Wanted: the bent neck of a robot's welding torch, which brings current, shielding gas and wire to the tip. The datum is the seat in the clamp collar, with the tool axis pointing down from it.

- The collar's socket is 14.1 mm in bore and 8 mm deep; its seat has a 7 mm passage.
- The tip holder's socket is 14.1 mm in bore and 10 mm deep.
- Both joints are silver brazed.
- The tip must lean 32° from the tool axis. The neck's end is to stay within 30 mm of that axis and 95 mm of the seat's height.
- A coiled wire liner of 3.8 mm runs through, with the gas round it.
- 250 A for 60 % of the time, or 350 A for 25 %.
- Arc heat and spatter; an insulating sleeve goes over the neck later.
- 1,500 a year.

One tube can carry all three, if its wall is thick enough for the current. Copper is the obvious choice for current and heat. With 14 mm outside and a 7 mm bore, the metal is 115 mm², so 350 A is 3 A/mm². Round the liner, 27 mm² remain for the gas.

A single bend of 32° gives the lean. Its centre-line radius is 80 mm, nearly six diameters. That stretches the outside by only 7/80, or 9 %, and lets the wire liner pass without a kink.

The straight ends are 24 and 20 mm. They hold the 8 and 10 mm that go into the sockets, and leave straight tube beyond each joint. The neck ends 23 mm off the tool axis and 83 mm below the seat, within the room allowed.

CAD program (OpenSCAD, mm):

```openscad
// Torch neck. Z is the tool axis; the seat in the clamp collar lies at z = -340, and the neck runs down from it and leans toward -X.

$fn = 96;

STEM_END = -338;
NECK_START = STEM_END - 2;
NECK_D = 14;
NECK_WALL = 3.5;
NECK_LEGS = [24, 20];
NECK_BEND = 32;
NECK_RADIUS = 80;
od = NECK_D;
bore = NECK_D - 2 * NECK_WALL;
eps = 0.01;

// Round bar along the neck's centreline, longer by extra at both ends
module neck(d, extra = 0) {
    // upper leg
    translate([0, 0, NECK_START - NECK_LEGS[0] - eps])
        cylinder(d = d, h = NECK_LEGS[0] + eps + extra);

    translate([-NECK_RADIUS, 0, NECK_START - NECK_LEGS[0]]) {
        // bend
        rotate([-90, 0, 0])
            rotate_extrude(angle = NECK_BEND, $fn = 360)
                translate([NECK_RADIUS, 0])
                    circle(d = d, $fn = 96);

        // lower leg
        rotate([0, NECK_BEND, 0])
            translate([NECK_RADIUS, 0, -NECK_LEGS[1] - extra])
                cylinder(d = d, h = NECK_LEGS[1] + extra + eps);
    }
}

difference() {
    neck(od);
    neck(bore, extra = 1);
}
```
